- Carries the body of a desert rover on two rocking side arms, one at each end. The arms swing 20° either way.
- Datum: the middle of the rover; both sides are alike.
- Held by two blocks in the body, bored 32.05 mm, from 216.5 to 228.5 mm out. Each has an M6 set screw that presses from above.
- Passes a 32.4 mm hole in the body's side, up to 230 mm out.
- Each arm's hub brings two ball bearings of 30 mm bore. Their inner rings must be held between 395 and 445 mm out.
- Load: 1 kN upward at the middle of one hub, 420 mm out, shocks included.
- A hub must come off its end in the field, with a puller, after one retainer is removed.
- Mass is short; sand and dust.
- One a year.

The load bends the axle most where it leaves the block: 1 kN × 191.5 mm = 192 N m. A 32 mm tube with a 25 mm bore has a modulus of 2,020 mm³, so the stress is 95 MPa, far below the yield of 7075-T6. The tube weighs about 0.8 kg, where a solid bar would weigh 2 kg.

Drawn tube may be 0.15 mm over size, too much for the 32.05 mm blocks. So I start from a thicker tube and turn it to 32 mm over its whole length, in a steady.

Each end steps down to a 30 mm journal at 395 mm, and the step stops the inner bearing. At 445 mm a groove takes a standard 30 mm circlip, which is the one retainer to remove. The wall under the groove is only 1.8 mm, but it lies outside the bearings and carries no bending. The tube ends at 449.5 mm, which leaves 2.9 mm of land behind the groove. Chamfers inside and out lead the bearings on and take off the sharp edges.

CAD program (OpenSCAD, mm):

```openscad
// Axle.

$fn = 96;

TRACK = 840;
K5 = 0.008;
HUB_T = 46;
PIVOT_FLANGE = 2;
AXLE_D = 32;
AXLE_BORE = 25;
AXLE_SEAT = TRACK / 2 - HUB_T / 2 - PIVOT_FLANGE;
AXLE_CLIP = TRACK / 2 + HUB_T / 2 + PIVOT_FLANGE;

// corners as [diameter, z, chamfer]
AXLE_END = [
    [AXLE_D, AXLE_SEAT, 0.3],
    [30 + K5, AXLE_SEAT, 0],
    [30 + K5, AXLE_CLIP, 0],  // groove DIN 471
    [28.6, AXLE_CLIP, 0],
    [28.6, AXLE_CLIP + 1.6, 0],
    [30 + K5, AXLE_CLIP + 1.6, 0],
    [30 + K5, AXLE_CLIP + 4.5, 0.5],
    [AXLE_BORE, AXLE_CLIP + 4.5, 0.5]
];
AXLE = concat(
    [for (k = [len(AXLE_END) - 1 : -1 : 0]) let (c = AXLE_END[k]) [c[0], -c[1], c[2]]],
    AXLE_END
);

function unit(v) = v / norm(v);

// A turned outline as points [radius, z].
function chamfered(profile) =
    let (n = len(profile), points = [for (c = profile) [c[0] / 2, c[1]]])
    [
        for (k = [0 : n - 1])
            let (p = points[k], c = profile[k][2])
            for (q = c > 0 ? [points[(k + n - 1) % n], points[(k + 1) % n]] : [p])
                c > 0 ? p + unit(q - p) * c : p
    ];

module turned(profile) {
    rotate_extrude()
        polygon(chamfered(profile));
}

turned(AXLE);
```
